- Inner half of a toy robot's right boot, closing on an outer half at an upright seam.
- Datum: seam plane, floor, and the middle of the ankle pivot.
- Ankle: 5.4 mm trunnions, 20 mm up, on a fore-and-aft axis in the seam. Between them is a barrel 17.4 mm long.
- The leg, up to 10.4 mm wide and 9.6 mm deep, leans inward by 5.5 to 24°. The boot must stop it at 24°.
- Outer half: two screw bosses, 4.8 mm across, tips 5 mm beyond the seam; 9.6 mm ahead at 28.5 mm up, and 12.5 mm behind at 32 mm.
- Sole: a cup reaching 19.75 mm from the seam, 38.4 mm ahead and 22.4 mm behind. In it a 2 mm axle lies 10.5 mm from the seam, its top 5 mm up, with 8 mm wheels; the rear one is 13.5 to 16.5 mm behind.
- The other boot comes close: stay within 25 mm of the seam.
- Falls of 0.85 m; 200,000 a year.

The boot lands first in many falls, so it is ABS, moulded as a shell with 1.3 mm walls. The seam runs through the ankle axis. Each half therefore has half of both bearings, and closing the boot traps the leg without a pin. The seats are ribs 1.4 mm thick with a 5.6 mm bore, 0.2 mm clear of the barrel's ends.

The top is closed except for a slot for the leg. The slot's inner end is the stop at 24°. The top falls by 22° toward the inner side, where the leg leans over it.

Two hollow posts reach 6 mm across the seam and take the outer half's bosses in sockets, which line the halves up. The screw heads lie in wells on this side, where the other boot hides them.

Below, the rim fits into the sole with 0.25 mm of play. Small ribs end 0.12 mm above the axle and keep it down. At the heel the rim is raised to 8.8 mm, clear of the rear wheel.

The part in CadQuery (millimetres):

```python
"""Right boot inner. x runs from the seam toward the other boot, y backward and z up from the floor; the middle of the ankle pivot is at y = 4.8."""

import math
import cadquery as cq

LIMB_WALL = 1.3
DRAFT, RIB_DRAFT = 1, 0.55
CLEAR = 2.5
BOSS_D, TUBE_D, WELL_D = 4.8, 6.8, 4.7
SPIGOT, SCREW_SEAT = 1, 2.5
BOOT = ((6, -33.4, 27, 19.5, 19.5, 3.3), (11, -33.2, 26.9, 19.4, 19.4, 3.3), (13.5, -31.4, 26.7, 19.3, 19.2, 3.2), (16, -25, 26.5, 19.2, 19, 3), (19, -18, 26.2, 19.1, 18.8, 2.8),
        (24, -13.7, 25.6, 18.7, 18.3, 2.6), (31, -11, 24.5, 17.6, 17.4, 2.5), (37, -8.3, 23.2, 16.2, 16.6, 2.5), (43, -5.8, 21.8, 13.8, 15.8, 2.5), (54, -3, 19.5, 9.6, 14.3, 2.5))
TOE_CAP = ((-32.4, 10, 14, 3, 2.3), (-31, 6.5, 17.5, 9, 2.3), (-28, 3.3, 20.5, 13.8, 2.3), (-21.5, 0, 24, 17.1, 2.3), (-14, -2, 26, 17.7, 2.3), (-6, -1, 25, 16, 2.3), (0, 4, 20, 11, 2.3))  # y, bottom, top, half width, fullness
BOOT_Y, BOOT_RIM_Z, HEEL_NOTCH = 3, 7, (16.6, 8.8)  # behind that y the rim is raised clear of the wheels
MOUTH_Z, MOUTH_SLOPE = 46, 22
COLLAR = ((-15, 37.5), (-3, 37.5, 3), (6, 41, 6), (30, 38), (30, 60), (-15, 60))
SHIN_PLATE = ((-5, 22), (-5, 36, 9), (21, 36.5, 5), (22.5, 22))
TONGUE_FOOT, TONGUE_TOP, TONGUE_RUNGS = (-15.6, 24, 5.4), (-10.3, 38.7, 2.7), 5  # y, z, half width
LACING, RAIL_W = (26.8, 37.7, 0.7), 1  # the sunk panel between the tongue's rails: from, to, depth
UPPER_TONGUE, UPPER_TONGUE_RISE = ((-1, 35.8), (2.8, 36.2), (4.8, 39.8), (3.3, 50), (-1, 50)), 1.8
TOE_WELT, TOE_WELT_RISE = ((-40, 12.2), (-14.6, 11.6, 6), (-13.6, 22), (-15, 22), (-16, 13, 4.6), (-40, 13.6)), 0.5
ANKLE_DISC_AT, ANKLE_DISC_D, ANKLE_DISC_X = (10, 19.6), 19.4, 22
BOOT_SCREWS, BOOT_JOINT_X = ((-4.8, 28.5), (17.3, 32)), -6
ROLLER_X, ROLLER_Y, WHEEL_D, WHEEL_W, AXLE_L = 10.5, 0.8, 8, 3, 41
PIN_D = 2
LEG = 65.4
ANKLE_Z = 20
LEAN = (5.5, 24)
LINK_Y = 7.8
SHANK_W = 10.4
SPINE_T = 9.6
KNEE = 36
GAP_PLAY = 0.4
BARREL_D = 7.6
BARREL_L = 17.4
TRUNNION_D = 5.4
SEAT_T = 1.4


def tan(degrees):
    return math.tan(math.radians(degrees))


def polar(length, degrees, centre=(0, 0)):
    return centre[0] + length * math.cos(math.radians(degrees)), centre[1] + length * math.sin(math.radians(degrees))


def bearing(start, end):
    return math.degrees(math.atan2(end[1] - start[1], end[0] - start[0]))


def spot(axis, along, u, v):
    """A point at u, v across an axis: (y, z) for x, (x, z) for y, (x, y) for z."""
    return cq.Vector(*{"x": (along, u, v), "y": (u, along, v), "z": (u, v, along)}[axis])


def rect(at, w, h, turn=0):
    return [polar(math.hypot(w, h) / 2, turn + bearing((0, 0), (a * w, b * h)), at) for a, b in ((-1, -1), (1, -1), (1, 1), (-1, 1))]


def outline(points, axis, along, inset=0):
    """A closed wire through corners (u, v) or (u, v, radius), drawn in by inset."""
    corners = [cq.Vector(p[0], p[1], 0) for p in points]
    sense = math.copysign(1, sum(a.cross(b).z for a, b in zip(corners, corners[1:] + corners[:1])))
    place, runs = lambda p: spot(axis, along, p.x, p.y), []
    for k, corner in enumerate(corners):
        a, b = (corner - corners[k - 1]).normalized(), (corners[(k + 1) % len(corners)] - corner).normalized()
        corner = corner + cq.Vector(-a.y - b.y, a.x + b.x, 0) * (sense * inset / (1 + a.dot(b)))
        turn = math.atan2(a.cross(b).z, a.dot(b))
        if len(points[k]) < 3 or not points[k][2]:
            runs.append([place(corner)])
            continue
        r = max(points[k][2] - inset * sense * math.copysign(1, turn), 0.1)
        reach, bulge = r * math.tan(abs(turn) / 2), r * (1 / math.cos(turn / 2) - 1)
        runs.append([place(corner - a * reach), place(corner + (b - a).normalized() * bulge), place(corner + b * reach)])
    edges = []
    for run, following in zip(runs, runs[1:] + runs[:1]):
        if len(run) == 3:
            edges.append(cq.Edge.makeThreePointArc(*run))
        if (following[0] - run[-1]).Length > 1e-4:
            edges.append(cq.Edge.makeLine(run[-1], following[0]))
    return cq.Wire.assembleEdges(edges)


def prism(points, axis, start, end, draft=DRAFT):
    """An outline extruded from start to end; it narrows by the draft, or widens if that is negative."""
    base = outline(points, axis, start)
    if not draft:
        return cq.Workplane(obj=cq.Solid.extrudeLinear(base, [], spot(axis, end - start, 0, 0)))
    return cq.Workplane(obj=cq.Solid.makeLoft([base, outline(points, axis, end, abs(end - start) * tan(draft))], True))


def peg(at, d, axis, start, end, draft=DRAFT):
    """A round post or hole, d across at start."""
    length, origin, direction = abs(end - start), spot(axis, start, *at), spot(axis, end - start, 0, 0)
    if not draft:
        return cq.Workplane(obj=cq.Solid.makeCylinder(d / 2, length, origin, direction))
    return cq.Workplane(obj=cq.Solid.makeCone(d / 2, d / 2 - length * tan(draft), length, origin, direction))


def even(rows, count=24):
    """Rows at even steps, on curves that pass through the given ones and never overshoot them."""
    steps = [math.hypot(b[0] - a[0], max(abs(v - u) for u, v in zip(a[1:], b[1:]))) for a, b in zip(rows, rows[1:])]
    rates = [[(v - u) / h for u, v in zip(a, b)] for a, b, h in zip(rows, rows[1:], steps)]
    slopes = [rates[0], *([2 * p * q / (p + q) if p * q > 0 else 0 for p, q in zip(a, b)] for a, b in zip(rates, rates[1:])), rates[-1]]
    out = []
    for i in range(count):
        s, k = i * sum(steps) / (count - 1), 0
        while k < len(steps) - 1 and s > steps[k]:
            s, k = s - steps[k], k + 1
        t, h = s / steps[k], steps[k]
        out.append([(1 + 2 * t) * (1 - t) ** 2 * a + t * (1 - t) ** 2 * h * p + t * t * (3 - 2 * t) * b + t * t * (t - 1) * h * q for a, b, p, q in zip(rows[k], rows[k + 1], slopes[k], slopes[k + 1])])
    return out


def grown(rows, by, ways):
    """Rows moved outward by a wall's thickness; ways tells which way each size after the first grows."""
    out = []
    for k, row in enumerate(rows):
        a, b = rows[max(k - 1, 0)], rows[min(k + 1, len(rows) - 1)]
        slopes = [way * (b[i] - a[i]) / (b[0] - a[0]) for i, way in enumerate(ways, 1)]
        shift = -by * sum(s / math.hypot(1, s) for s in slopes) / len(ways)
        sizes = [row[i] + way * (by * math.hypot(1, s) + s * shift) for i, (way, s) in enumerate(zip(ways, slopes), 1)]
        out.append([row[0] + shift, *sizes, *row[len(ways) + 1:]])
    return out


def arch(place, a0, a1, deep, n, past):
    """Half a full ellipse from a0 to a1, leaning in from its base for draft. With past, the base lies that far behind the seam."""
    half, deep = (a1 - a0) / 2, deep + past
    lean = min(tan(1.5) * deep, 0.3 * half)
    turns = [k * math.pi / 400 for k in range(401)]
    rises = [math.sin(t) ** (2 / n) if 0 < k < 400 else 0 for k, t in enumerate(turns)]
    fine = [place(a0 + half + (half - lean * r) * math.copysign(abs(math.cos(t)) ** (2 / n), math.cos(t)), deep * r - past) for t, r in zip(turns, rises)]
    run = [0]
    for a, b in zip(fine, fine[1:]):
        run.append(run[-1] + (b - a).Length)
    points, i = [fine[0]], 0
    for k in range(1, 12):
        s = run[-1] * k / 12
        while run[i + 1] <= s:
            i += 1
        points.append(fine[i] + (fine[i + 1] - fine[i]) * ((s - run[i]) / (run[i + 1] - run[i])))
    points.append(fine[-1])
    ways = [(place(-lean, way * deep) - place(0, 0)).normalized() * (run[-1] / 12) for way in (1, -1)]
    curve = cq.Edge.makeSpline(points, tangents=ways, parameters=list(range(13)), scale=False)
    return cq.Wire.assembleEdges([curve, cq.Edge.makeLine(points[-1], points[0])])


def screw_tube(at, inside):
    """The hollow post of this half, which reaches across the seam to the joint."""
    return peg(at, TUBE_D, "x", BOOT_JOINT_X, 40, -RIB_DRAFT).intersect(inside).union(peg(at, TUBE_D, "x", BOOT_JOINT_X, 0, -RIB_DRAFT))


def screw_well(at):
    """The funnelled socket for the spigot, the clearance hole and the well for the screw's head."""
    joint = BOOT_JOINT_X
    return (
        peg(at, CLEAR, "x", joint, joint + 3, 0)
        .union(peg(at, BOSS_D + 0.2, "x", joint - 1, joint + SPIGOT, 0))
        .union(peg(at, BOSS_D + 1, "x", joint - 0.1, joint + 0.5, 45))
        .union(peg(at, WELL_D, "x", joint + SCREW_SEAT, 40, -RIB_DRAFT))
    )


def boot_half_body(by=0, past=0):
    rows = grown([(z, toe, heel, inward, n) for z, toe, heel, _, inward, n in even(BOOT, 26)], by, (-1, 1, 1))
    if past:
        rows[0][0], rows[-1][0] = BOOT[0][0] - 0.5, BOOT[-1][0] + 0.5
    return cq.Workplane(obj=cq.Solid.makeLoft([arch(lambda y, d: cq.Vector(d, y, z), toe, heel, deep, n, past) for z, toe, heel, deep, n in rows]))


def ankle_disc(wall=0):
    r, face = ANKLE_DISC_D / 2 - wall, ANKLE_DISC_X - wall
    rim = [(r - 0.4, face, 1.3), (r - 2.2, face), (r - 2.4, face - 0.3), (0, face - 0.3)] if not wall else [(r - 0.4, face - 0.3, 0.5), (0, face - 0.3)]
    profile = outline([(0, 8), (r + 0.3, 8), *rim], "y", 0)  # radius, height, corner radius
    disc = cq.Solid.revolve(profile, [], 360, cq.Vector(0, 0, 0), cq.Vector(0, 0, 1))
    return cq.Workplane(obj=disc.moved(cq.Location(cq.Plane((0, *ANKLE_DISC_AT), (0, 0, 1), (1, 0, 0)))))


def boot_skin(by=0, past=0):
    toe = grown(even(TOE_CAP, 16), by, (-1, 1, 1))
    cap = cq.Solid.makeLoft([arch(lambda z, d: cq.Vector(d, y, z), low, top, deep, n, past) for y, low, top, deep, n in toe])
    below = cq.Workplane("XY", origin=(-30, -40, -10)).box(60, 50, BOOT[0][0] + 10.2, centered=False)
    return cq.Workplane(obj=cap).cut(below).union(boot_half_body(by, past)).union(ankle_disc(-by))


def over_mouth(down=0):
    """Above the boot's top, which falls toward the inner side."""
    slope = tan(MOUTH_SLOPE)
    return prism([(-30, MOUTH_Z - down + 30 * slope), (30, MOUTH_Z - down - 30 * slope), (30, 70), (-30, 70)], "y", -40, 40, 0)


def under_rim():
    y, z = HEEL_NOTCH
    return prism([(-70, -20), (70, -20), (70, z), (y, z), (y, BOOT_RIM_Z), (-70, BOOT_RIM_Z)], "x", 0, 50, -RIB_DRAFT)


def shank_half(down):
    """Half the link's width, that far below the hip."""
    return SHANK_W / 2 - (SHANK_W - BARREL_D + 0.6) / 2 * max(down - KNEE, 0) / (LEG - KNEE)


def link_slot():
    """In the boot's top; its ends are the ankle's stops."""
    edge = lambda way, lean: [polar(way * shank_half(LEG - s), -lean, polar(s, 90 - lean, (0, ANKLE_Z))) for s in (14, LEG - KNEE, 36)]
    sweep_room = prism(edge(-1, LEAN[0]) + edge(1, LEAN[1])[::-1], "y", -20, 30, 0)
    return sweep_room.intersect(prism(rect((LINK_Y - BOOT_Y, MOUTH_Z), SPINE_T + 2 * GAP_PLAY + 0.4, 30), "x", -1, 20, RIB_DRAFT))


def lacing():
    """The sunk panel of the tongue, between its rail and the seam, less the rungs that are to stay in it."""
    (y0, z0, w0), (y1, z1, w1), (low, high, deep) = TONGUE_FOOT, TONGUE_TOP, LACING
    front, wide = lambda z: y0 + (y1 - y0) * (z - z0) / (z1 - z0), lambda z: w0 + (w1 - w0) * (z - z0) / (z1 - z0) - RAIL_W
    panel = prism([(front(low) - 2, low), (front(high) - 2, high), (front(high) + deep, high), (front(low) + deep, low)], "x", -1, 7)
    panel = panel.intersect(prism([(-2, low - 1), (wide(low - 1), low - 1), (wide(high + 1), high + 1), (-2, high + 1)], "y", -25, 0, 0))
    for k in range(TONGUE_RUNGS):
        z = low + (high - low) * (k + 1) / (TONGUE_RUNGS + 1)
        panel = panel.cut(prism(rect((front(z) + deep, z), 1.1, 0.9, bearing((y0, z0), (y1, z1)) - 90), "x", -2, 8, -DRAFT))
    return panel


def tongue():
    (y0, z0, w0), (y1, z1, w1) = TONGUE_FOOT, TONGUE_TOP
    side = prism([(y0, z0), (y1, z1), (y1 + 4, z1 + 0.5), (y0 + 5, z0)], "x", 0, 7)
    return side.intersect(prism([(-1, z0 - 1), (w0, z0 - 1), (w1, z1 + 1), (-1, z1 + 1)], "y", -20, 0, 0))


def ankle_seats_y():
    return [LINK_Y - BOOT_Y + way * (BARREL_L / 2 + 0.2 + SEAT_T / 2) for way in (1, -1)]


def axle_seats_y():
    return [ROLLER_Y + way * (AXLE_L / 2 - WHEEL_W - 3) for way in (1, -1)]


inside = boot_skin(-LIMB_WALL / 2, 2)
boot = (
    boot_skin()
    .union(prism(COLLAR, "x", 0, 30).intersect(boot_half_body(0.8)))
    .union(prism(SHIN_PLATE, "x", 0, 30).intersect(boot_half_body(0.45)))
    .union(prism(TOE_WELT, "x", 0, 22, RIB_DRAFT).intersect(boot_skin(TOE_WELT_RISE)))
    .union(prism(UPPER_TONGUE, "y", -20, 0, 0).intersect(boot_half_body(UPPER_TONGUE_RISE)))
    .union(tongue())
    .cut(lacing())
    .cut(boot_skin(-LIMB_WALL, 1).cut(over_mouth(LIMB_WALL + 0.1)))
    .cut(over_mouth())
    .cut(under_rim())
    .cut(link_slot())
)

# screw posts, ribs with the halves of the ankle's seats, and ribs that rest on the axles
for at in BOOT_SCREWS:
    boot = boot.union(screw_tube(at, inside))
for y, high in zip(ankle_seats_y(), (12, 12.4)):
    seat = peg((0, ANKLE_Z), TRUNNION_D + 0.2, "y", y - 2, y + 2, 0)
    rib = prism(rect((y, ANKLE_Z - 6.4 + high / 2), SEAT_T, high), "x", 0, 25, -RIB_DRAFT)
    boot = boot.union(rib.intersect(inside).cut(seat))
for y in axle_seats_y():
    foot = prism(rect((y, (WHEEL_D + PIN_D) / 2 + 1.4), 1.1, 2.5), "x", ROLLER_X - 3, ROLLER_X + 3, -RIB_DRAFT)
    rib = prism(rect((y, BOOT_RIM_Z + 2), 1.3, 5.4), "x", ROLLER_X - 3, 25, -RIB_DRAFT)
    boot = boot.union(foot).union(rib.intersect(inside).cut(under_rim()))
for at in BOOT_SCREWS:
    boot = boot.cut(screw_well(at))

result = boot
```
